The beam carries six nozzle magazines; 400 a year. Datum: middle of the top face, front at −y. Machine lugs, 565 apart, bear 12 below it, with M4 threads at (±293, ±21.75). Magazines, 82×57.5, centre at x −201 to 214, every 83. Each needs, from its centre, 3 mm dowels at (−20, −23.5) and (18, 23.5), 6×3 magnets at (−20, 24) and (18, −24), room for Ø4 nozzle tips, 4 deep, at x −29.5, −10.5, 8.5, 27.5, y ±19, and front threads M3 at z −36, M2.5 at z −16. A 26×4 bar slides 6 toward −x, its top 3.9 down, on M3 bolts at x −159.5, 6.5, 172.5. A 16×10 block at (−115.25, 7) joins it to a 107 N cylinder below. Units below fill y ±23.5 down to z −60.5, and need M3 threads at (−237, ±18), (−138, ±18), (213, 18), (251, 18), (−64.5, 19), (−45.5, 19), and screwdriver access at x −89.5, z −33.5.

Everything runs lengthwise, so one extruded 6063 section does most of the work: 240 m a year justifies a die, and a solid bar would start at 6.4 kg for a piece under 1.5 kg.

The section is an inverted channel, 57.5 wide like the magazines and 69 high, with the units below sheltered between 4 mm walls. The front wall also takes the front threads. The deck is 12.5 thick, and a 27 x 9.5 groove for the bar leaves a 3 mm floor for its bolts.

At each end the walls are milled away over 19 mm. The channel is then 562 long, passes between the lugs, and the deck rests on them at 12 thick. Counterbores 6.5 deep sink the M4 heads.

A 27 x 12 hatch lets the block through, with 1 mm free at its sides and 2.5 at both ends of travel. A 22 x 14 window in the front wall admits the screwdriver. Dowel seats are 2.98, for a press fit.

CAD program (CadQuery, mm):

```python
"""Beam. The origin lies midway between the walls at their foot; the brief's datum is at z = 69."""

from math import radians, tan
import cadquery as cq

UP = (True, True, False)
LENGTH, WIDTH, HEIGHT = 600, 57.5, 69
DECK, WALL, OVERHANG = 12.5, 4, 19
SKIN = 0.5  # milled off the seats under the overhangs, and off the deck's top, which is drawn as milled; both stay bare and earth the magazines
GROOVE_W, GROOVE_D, GROOVE_R, PROFILE_R = 27, 9.5, 1, 0.5
MOUNT_X, MOUNT_Y, MOUNT_BORE, MOUNT_BORE_D = 586, 43.5, 10.5, 6.5  # seat for four ISO 4762 M4 screws with washers
FRONT = -WIDTH / 2
UNDER = HEIGHT - DECK
CLEAR = {2: 2.2, 3: 3.4, 4: 4.5}  # clearance holes by thread
MAGAZINES, MAG_PITCH, MAG_FIRST = 6, 83, -201
MAG_X = [MAG_FIRST + i * MAG_PITCH for i in range(MAGAZINES)]
COLUMNS, ROWS, PITCH, GRID_X = 4, 3, 19, -1
ROW_Y = [(j - (ROWS - 1) / 2) * PITCH for j in range(ROWS)]
POCKETS = [(GRID_X + (i - (COLUMNS - 1) / 2) * PITCH, y) for y in ROW_Y for i in range(COLUMNS)]
PIN = 3
PIN_L = 10
PIN_OUT = 4.5
PIN_Y = 23.5
PIN_SEAT, PIN_PILOT, PIN_SEAT_D = PIN - 0.02, PIN - 0.2, PIN_L - PIN_OUT + 0.5  # reamed; the press's collar sets the height
PINS = [(GRID_X + i * PITCH, i * PIN_Y) for i in (-1, 1)]
MAGNET_T = 3
MAGNET_HOLE = 6.15
MAGNET_SINK = 0.1
MAGNET_Y = 24
MAGNET_HOLE_D = MAGNET_T + MAGNET_SINK
MAGNETS = [(GRID_X + i * PITCH, -i * MAGNET_Y) for i in (-1, 1)]
TIPS, TIP_HOLE, TIP_HOLE_D = [p for p in POCKETS if p[1]], 5, 4  # room in the deck for nozzle tips to 9 long
STROKE = 6
HOOK_SCREW_Z = -36
STUD_Z = -16
STUD_THREAD = 2.5
PORTHOLE_X, PORTHOLE_Z, PORTHOLE_L, PORTHOLE_H = -89.5, 35.5, 22, 14
GUIDE_X = [x + MAG_PITCH / 2 for x in MAG_X[::2]]
BUSH_BORE = 3.2
CYL_L = 24.5
PISTON_L = 5
ROD_OUT = 3.5
CYL_PORTS = (8, 8 + PISTON_L + STROKE)
CYL_X = PORTHOLE_X - sum(CYL_PORTS) / 2
CYL_Y = 7
FIX_Y = 18  # line of the tapped holes under the deck
ANGLE_X = CYL_X + CYL_L
ANGLE_HOLES, ANGLE_Y = [MAG_X[2] + x - ANGLE_X for x, y in POCKETS[:2]], ROW_Y[-1]  # in line with two holes for nozzle tips
SHOULDER_L = 16
ROD_WASHER_T = 0.8
BLOCK_L = SHOULDER_L - 0.1
BLOCK_W = 10
BLOCK_X = CYL_X - ROD_OUT - ROD_WASHER_T - BLOCK_L / 2
HATCH_L, HATCH_W, HATCH_R = SHOULDER_L + STROKE + 5, BLOCK_W + 2, 3.5
VALVE_X, VALVE_Y = MAG_X[-1] + GRID_X + PITCH, 10  # a valve block hangs here, its air coupling at the channel's open end
MANIFOLD_BOLTS = [(i * PITCH, FIX_Y - VALVE_Y) for i in (-1, 1)]
POSTS = [(x, y) for x in (MAG_X[0] - 36, MAG_X[1] + GRID_X - PITCH) for y in (-FIX_Y, FIX_Y)]
DECK_TAPS = [*POSTS, *[(VALVE_X + x, VALVE_Y + y) for x, y in MANIFOLD_BOLTS]]
ANGLE_TAPS = [(ANGLE_X + x, ANGLE_Y) for x in ANGLE_HOLES]


def drilled(d, depth):
    """A blind hole with the drill's point, down from the origin."""
    point = d / 2 * tan(radians(31))
    return (
        cq.Workplane("XZ")
        .polyline([(0, 0), (d / 2, 0), (d / 2, -depth), (0, -depth - point)])
        .close()
        .revolve(360, (0, 0), (0, 1))
        .val()
    )


def per_magazine(points):
    return [(x + u, v) for x in MAG_X for u, v in points]


channel = cq.Workplane("XY").box(LENGTH, WIDTH - 2 * WALL, UNDER, centered=UP)
groove = (
    cq.Workplane("XY")
    .box(LENGTH, GROOVE_W, 2 * GROOVE_D)
    .edges("|X")
    .fillet(GROOVE_R)
    .translate((0, 0, HEIGHT))
)
overhangs = (
    cq.Workplane("XY")
    .rarray(LENGTH - OVERHANG, 1, 2, 1)
    .rect(OVERHANG, WIDTH)
    .extrude(UNDER + SKIN)
)
porthole = (
    cq.Workplane("XZ", origin=(0, FRONT, 0))
    .center(PORTHOLE_X, PORTHOLE_Z)
    .slot2D(PORTHOLE_L, PORTHOLE_H)
    .extrude(-WALL)
)
hatch = (
    cq.Workplane("XY")
    .box(HATCH_L, HATCH_W, DECK, centered=UP)
    .edges("|Z")
    .fillet(HATCH_R)
    .translate((BLOCK_X - STROKE / 2, CYL_Y, UNDER))
)

beam = (
    cq.Workplane("XY")
    .box(LENGTH, WIDTH, HEIGHT, centered=UP)
    .cut(channel)
    .edges("|X and (not >Z)")
    .fillet(PROFILE_R)
    .cut(groove)
    .cut(overhangs)
    .cut(porthole)
    .cut(hatch)
)

# holes from the top of the deck
pilot = drilled(PIN_PILOT, PIN_SEAT_D + 1)
beam = (
    beam.copyWorkplane(cq.Workplane("XY", origin=(0, 0, HEIGHT)))
    .rarray(MOUNT_X, MOUNT_Y, 2, 2)
    .cboreHole(CLEAR[4], MOUNT_BORE, MOUNT_BORE_D, DECK)
    .pushPoints(per_magazine(TIPS))
    .hole(TIP_HOLE, TIP_HOLE_D)
    .pushPoints(per_magazine(MAGNETS))
    .hole(MAGNET_HOLE, MAGNET_HOLE_D)
    .pushPoints(per_magazine(PINS))
    .hole(PIN_SEAT, PIN_SEAT_D)
    .pushPoints(per_magazine(PINS))
    .cutEach(lambda loc: pilot.moved(loc), True)
    .pushPoints(DECK_TAPS + ANGLE_TAPS)
    .hole(3, DECK)
    .pushPoints([(x, 0) for x in GUIDE_X])
    .hole(BUSH_BORE, DECK)
)

# tapped holes in the front wall
beam = beam.copyWorkplane(cq.Workplane("XZ", origin=(0, FRONT, HEIGHT)))
for z, thread in (HOOK_SCREW_Z, 3), (STUD_Z, STUD_THREAD):
    beam = beam.pushPoints([(x, z) for x in MAG_X]).hole(thread, WALL)

result = beam
```
